An upright on the deck of a driverless pallet truck holds the frame end of a link that keeps the lifting box vertical; 50 are needed a year, one design for both sides. Measured back from the electrical panel's rear face and up from the deck, the link's pivot lies at 45 and 380 mm, in a round boss 40 mm across and 25 mm long. The link's two plates straddle the upright with 30 mm between them and swing 17° up and down behind it; a cross-piece joins them from 75 mm behind the pivot. The link pushes or pulls with up to 2 kN. The panel has M6 holes at heights 138 and 466 mm, and a screw tip stands 1 mm out of its back at 225 mm. On one side a 10 kg pump hangs on four M8 screws, 35 and 95 mm back, at heights 240 and 270 mm.

Everything here lies in one plane, so a flat laser-cut plate does the job. The link's 2 kN at 380 mm bends the foot, 195 mm long, with only about 10 MPa. The panel decides the thickness: its M6 screws go into the front edge, and 12 mm leaves 3 mm of steel on each side of the thread. It also fits between the link's plates.

The plate is long at the deck and narrows upward, so that its rear edge keeps clear of the link's cross-piece at both ends of the swing. A rounded three-cornered window low down takes out about 1 kg. It leaves a strip 15 mm wide at the front, which the link's force loads with about 24 MPa. The boss gets a 40.4 mm hole to be welded into. A small notch in the front edge clears the screw tip. All plates get the pump's four 9 mm holes, so one part serves left and right. I choose S355, in common with the other pivot plates of such a frame.

The model, in CadQuery:

```python
"""Cheek, the upright plate, drawn flat: x runs back and y up. The panel's rear face is at x = -530, and the deck's top at y = 320."""

import math
import cadquery as cq

SIDES = (1, -1)
PITCH = {3: 0.5, 4: 0.7, 5: 0.8, 6: 1.0, 8: 1.25, 10: 1.5, 12: 1.75}
CLEAR = {3: 3.4, 4: 4.5, 5: 5.5, 6: 6.6, 8: 9.0, 10: 11.0, 12: 13.5}
ARM = (-200, 60)  # from a pivot on the load frame to its pivot on the drive frame
LINK_AT = (-285, 640)
CHEEK_AT = (LINK_AT[0] + ARM[0], LINK_AT[1] + ARM[1])
BOSS_D = 40
LUG_T = 12
PUMP_AT = (-465, -100, 575)
PUMP_SCREWS = (60, 30)
DECK_Z = 305
DECK_T = 15
DECK_TOP = DECK_Z + DECK_T
CHEEK_FRONT = -530
CHEEK_TOP = 800
PANEL_SCREW_V = (458, 786)
CONTACTOR_AT = ((140, 545), (205, 545), (270, 545))


def outline(*corners):
    """A closed wire through the corners (u, v); a corner (u, v, r) is rounded. The first corner is sharp."""
    points = [cq.Vector(c[0], c[1]) for c in corners]
    wire = cq.Workplane("XY").moveTo(points[0].x, points[0].y)
    for k in range(1, len(corners)):
        p = points[k]
        if len(corners[k]) > 2:
            r = corners[k][2]
            a = (points[k - 1] - p).normalized()
            b = (points[(k + 1) % len(points)] - p).normalized()
            half = a.getAngle(b) / 2
            start = p + a * (r / math.tan(half))
            middle = p + (a + b).normalized() * (r / math.sin(half) - r)
            end = p + b * (r / math.tan(half))
            wire = wire.lineTo(start.x, start.y).threePointArc((middle.x, middle.y), (end.x, end.y))
        else:
            wire = wire.lineTo(p.x, p.y)
    return wire.close()


def tap_room(d, depth):
    """What a blind tapped hole takes away along +x from the origin: the thread, the drilled core and the drill's point."""
    pitch = PITCH[d]
    core, floor = (d - pitch) / 2, depth + 2 * pitch
    return (
        cq.Workplane("XY")
        .polyline([(0, 0), (floor + 0.6 * core, 0), (floor, core), (depth, core), (depth, d / 2), (0, d / 2)])
        .close()
        .revolve(360, (0, 0, 0), (1, 0, 0))
    )


PUMP_HOLES = [
    (PUMP_AT[0] + a * PUMP_SCREWS[0] / 2, PUMP_AT[2] + b * PUMP_SCREWS[1] / 2)
    for a in SIDES
    for b in SIDES
]

x, z = CHEEK_AT
plate = outline(
    (CHEEK_FRONT, DECK_TOP),
    (x + 150, DECK_TOP),
    (x + 66, PUMP_AT[2] + 30, 80),
    (x + 36, z + 10, 80),
    (CHEEK_FRONT + 26, CHEEK_TOP, 8),
    (CHEEK_FRONT, CHEEK_TOP),
).extrude(LUG_T)

window = (
    cq.Workplane("XY")
    .polyline([(x - 8, DECK_TOP + 70), (x + 60, DECK_TOP + 70), (x + 10, DECK_TOP + 170)])
    .close()
    .offset2D(22, "arc")
    .extrude(LUG_T)
)

plate = (
    plate.cut(window)
    .pushPoints([CHEEK_AT])
    .circle((BOSS_D + 0.4) / 2)
    .cutThruAll()
    .pushPoints(PUMP_HOLES)
    .circle(CLEAR[8] / 2)
    .cutThruAll()
    .pushPoints([(CHEEK_FRONT, CONTACTOR_AT[1][1])])
    .circle(12 / 2)  # clears a screw of the panel
    .cutThruAll()
)

for v in PANEL_SCREW_V:
    plate = plate.cut(tap_room(6, 14).translate((CHEEK_FRONT, v, LUG_T / 2)))

result = plate
```
